- One of two swinging blades on a quadcopter rotor that turns anticlockwise, seen from above.
- Datum: the blade's pivot axis, at the top face of the motor; x toward the tip, z up.
- Pivot: a shouldered screw, 3.2 mm across and 5.25 mm long under a 4.4 mm head. The blade must swing freely on it.
- The rotor axis is at x = -5.3, and the second blade's pivot 5.3 mm beyond it.
- The next rotor's axis is 146.5 mm from this one and carries the same size of rotor.
- Folded, both blades of a rotor lie parallel, side by side, on pivots 10.6 mm apart.
- Lift: 0.56 N per rotor in hover, 1.7 N at full throttle, near 10,200 rpm.
- It will hit grass and twigs, and owners replace it.
- 240,000 a year.

A thin blade must not flutter or stretch at 10,200 rpm, which calls for stiffness. It is moulded in nylon with 30 % glass.

The tip is 65.5 mm from the pivot, so the rotor measures 141.6 mm and clears its neighbour by 4.9 mm. The chord is widest, 18 mm, at 28 mm out, and narrows toward the fast-moving tip. The pitch falls from about 19° there to 6° at the tip, since the outer part meets the air faster. Thickness runs from 1.7 to 1.05 mm, with a round nose and a 0.4 mm trailing edge.

The 18 mm chord is wider than the 10.6 mm between pivots. Folded blades still nest, because the pitch lets one leading edge lie above the other's trailing edge.

The root is 6.4 mm across with a 3.4 mm bore and has 0.2 mm of end play in all. About 1.37 g at 34 mm radius pulls with 53 N, 3 MPa on the shoulder.

A raised A, 3 mm high and 0.2 mm proud, marks the blade's hand on its upper face 15 mm from the pivot. The two clockwise rotors take its mirror image on the same screws, and without a mark an owner can easily swap the two. A blade on the wrong rotor pushes down, so the craft flips at take-off.

An A still reads A in a mirror, so the designer of the clockwise blade is asked to put a B of the same size in its place. The arms' designer is asked for the same letters, an A on the two arms that take this blade and a B on the other two. They go on top, 20 mm from the hinge, where they clear the shell as the arm folds.

CAD program (build123d, mm):

```python
"""Blade A."""

import math
from functools import cache
from build123d import *

ROOT_D = 6.4
ROOT_H = 5.4
BLADE = [  # along the blade, y of the leading and the trailing edge, their heights, thickness
    (1.9, 2.2, -2.2, 4.5, 4.2, 1.7),
    (6, 3.3, -3.2, 5, 3.4, 1.6),
    (12, 5.7, -5.8, 5.9, 2, 1.5),
    (19, 7.5, -8.3, 6.6, 0.9, 1.4),
    (28, 8.2, -9.8, 6.8, 0.5, 1.4),
    (39, 7.4, -9.2, 6.5, 1.3, 1.3),
    (51, 5.5, -7.1, 6, 2.9, 1.15),
    (60, 3.6, -4.7, 5.5, 4.1, 1.05),
    (65.5, 2.2, -2.6, 5.2, 4.7, 1.05),
]
AEROFOIL = [(0.04, 0.55), (0.14, 0.88), (0.32, 1)]  # shares of the chord from the round nose, and of the thickness there
BLADE_TAIL, BLADE_EDGE = (1.2, 0.92), 0.4  # over this length the section tapers from this thickness to the trailing edge's
BLADE_TIP_R = 1.6
BLADE_CAMBER = 0.05  # as a share of the chord beyond 4 mm
SCREW_HEAD_D = 4.4
SHOULDER_D = 3.2
ROOT_SINK = 0.35
LETTER_X, LETTER_PROUD = 15, 0.2  # the mark of the blade's hand, on its upper face
LETTER = [(-1.5, -1.3), (1.5, -0.3), (1.5, 0.3), (-1.5, 1.3), (-1.5, 0.8), (-0.9, 0.6), (-0.9, -0.6), (-1.5, -0.8)]  # an A, its top toward the tip
LETTER_EYE = [(-0.45, -0.45), (0.9, 0), (-0.45, 0.45)]


def tan(degrees):
    return math.tan(math.radians(degrees))


def faired(rows, stations):
    """The rows at the given stations, on curves that pass through them and never overshoot."""
    rates = [[(v - u) / (b[0] - a[0]) for u, v in zip(a, b)] for a, b in zip(rows, rows[1:])]
    slopes = [rates[0], *([2 * p * q / (p + q) if p * q > 0 else 0 for p, q in zip(a, b)] for a, b in zip(rates, rates[1:])), rates[-1]]
    out = []
    for s in stations:
        k = max(i for i in range(len(rates)) if i == 0 or rows[i][0] <= s)
        h = rows[k + 1][0] - rows[k][0]
        t = (s - rows[k][0]) / h
        out.append([(1 + 2 * t) * (1 - t) ** 2 * a + t * (1 - t) ** 2 * h * p + t * t * (3 - 2 * t) * b + t * t * (t - 1) * h * q for a, b, p, q in zip(rows[k], rows[k + 1], slopes[k], slopes[k + 1])])
    return out


def outline(points, radii, plane=Plane.XY):
    """A closed wire through the points, each corner rounded to its radius."""
    corners, edges, ends = [Vector(p) for p in points], [], []
    for k, (corner, radius) in enumerate(zip(corners, radii)):
        back, on = (corners[k - 1] - corner).normalized(), (corners[(k + 1) % len(corners)] - corner).normalized()
        reach = radius / tan(back.get_angle(on) / 2)
        ends.append((corner + back * reach, corner + on * reach, -back))
    for (start, end, way), after, radius in zip(ends, ends[1:] + ends[:1], radii):
        if radius:
            edges.append(Edge.make_tangent_arc(start, way, end))
        edges.append(Edge.make_line(end, after[0]))
    return plane.from_local_coords(Wire(edges))


def peg(x, y, d, z0, z1, draft=0.0):
    """A post or core pin that is d across at z1 and grows toward z0 by its draft."""
    foot, height = Plane((x, y, z0), z_dir=(0, 0, z1 - z0)), abs(z1 - z0)
    return Solid.make_cone(d / 2 + height * tan(draft), d / 2, height, foot) if draft else Solid.make_cylinder(d / 2, height, foot)


def blade_rows():
    first, last = BLADE[0][0], BLADE[-1][0]
    return faired(BLADE, [first + (last - first) * k / 20 for k in range(21)])


def blade_point(row, share, thick=0.0):
    """A point of a blade's section, so far along the chord from the nose, and half of thick above the camber line."""
    x, lead_y, trail_y, lead_z, trail_z, _ = row
    rise = BLADE_CAMBER * (lead_y - trail_y - 4) * 4 * share * (1 - share)
    return Vector(x, lead_y + share * (trail_y - lead_y), lead_z + share * (trail_z - lead_z) + rise + thick / 2)


def blade_section(row):
    """An aerofoil: one curve from the trailing edge round the nose and back."""
    chord, most, (taper, knee) = row[1] - row[2], row[5], BLADE_TAIL
    aft = 1 - min(taper / chord, 0.2)
    side = [(share, full * most) for share, full in AEROFOIL] + [(0.6, (most + knee) / 2 + 0.05), (aft - 0.08, knee + 0.07), (aft, knee), (1, BLADE_EDGE)]
    around = [(share, thick, 1) for share, thick in side[::-1]] + [(0, 0, 0)] + [(share, thick, -1) for share, thick in side]
    points = [blade_point(row, share, way * thick) for share, thick, way in around]
    return Wire([Edge.make_spline(points, parameters=[-way * math.sqrt(share) for share, _, way in around]), Edge.make_line(points[-1], points[0])])


def hand_letter():
    """A raised A where the section is thickest. Its sides stand along z, so the mould still opens."""
    share = AEROFOIL[-1][0]
    inner, middle, outer = faired(BLADE, [LETTER_X - 1, LETTER_X, LETTER_X + 1])
    face = lambda row, at: blade_point(row, at, row[5])
    normal = (face(outer, share) - face(inner, share)).cross(face(middle, share - 0.1) - face(middle, share + 0.1))
    foot = blade_point(middle, share)  # inside the blade
    with BuildPart() as letter:
        with BuildSketch(Plane.XY.offset(foot.Z)):
            with Locations((foot.X, foot.Y)):
                Polygon(*LETTER, align=None)
                Polygon(*LETTER_EYE, align=None, mode=Mode.SUBTRACT)
        extrude(amount=ROOT_H)
        split(bisect_by=Plane(face(middle, share) + Vector(0, 0, LETTER_PROUD), z_dir=normal), keep=Keep.BOTTOM)
    return letter.part


@cache
def make_blade_a():
    """Turns anticlockwise, seen from above."""
    with BuildPart() as blade:
        with BuildSketch(Plane.XZ):
            bore, sink = SHOULDER_D / 2 + 0.1, SCREW_HEAD_D / 2 + 0.25
            Polygon((bore + 0.05, 0), (ROOT_D / 2 - 0.06, 0), (ROOT_D / 2, 3.4), (ROOT_D / 2, ROOT_H - 0.25), (ROOT_D / 2 - 0.25, ROOT_H), (sink, ROOT_H), (sink, ROOT_H - ROOT_SINK), (bore, ROOT_H - ROOT_SINK), (bore, 4), align=None)
        revolve(axis=Axis.Z)
        add(Solid.make_loft([blade_section(row) for row in blade_rows()]).cut(peg(0, 0, ROOT_D - 1, 0, ROOT_H + 1)))
        tip, lead_y, trail_y, *_ = BLADE[-1]
        with BuildSketch():
            with Locations((tip, 0)):
                Rectangle(8, 20)
            add(Face(outline([(tip - 5, trail_y - 3), (tip, trail_y + 0.1), (tip, lead_y - 0.1), (tip - 5, lead_y + 3)], [0, BLADE_TIP_R, BLADE_TIP_R, 0])), mode=Mode.SUBTRACT)
        extrude(amount=2 * ROOT_H, mode=Mode.SUBTRACT)
        add(hand_letter())
    return blade.part


result = make_blade_a()
```
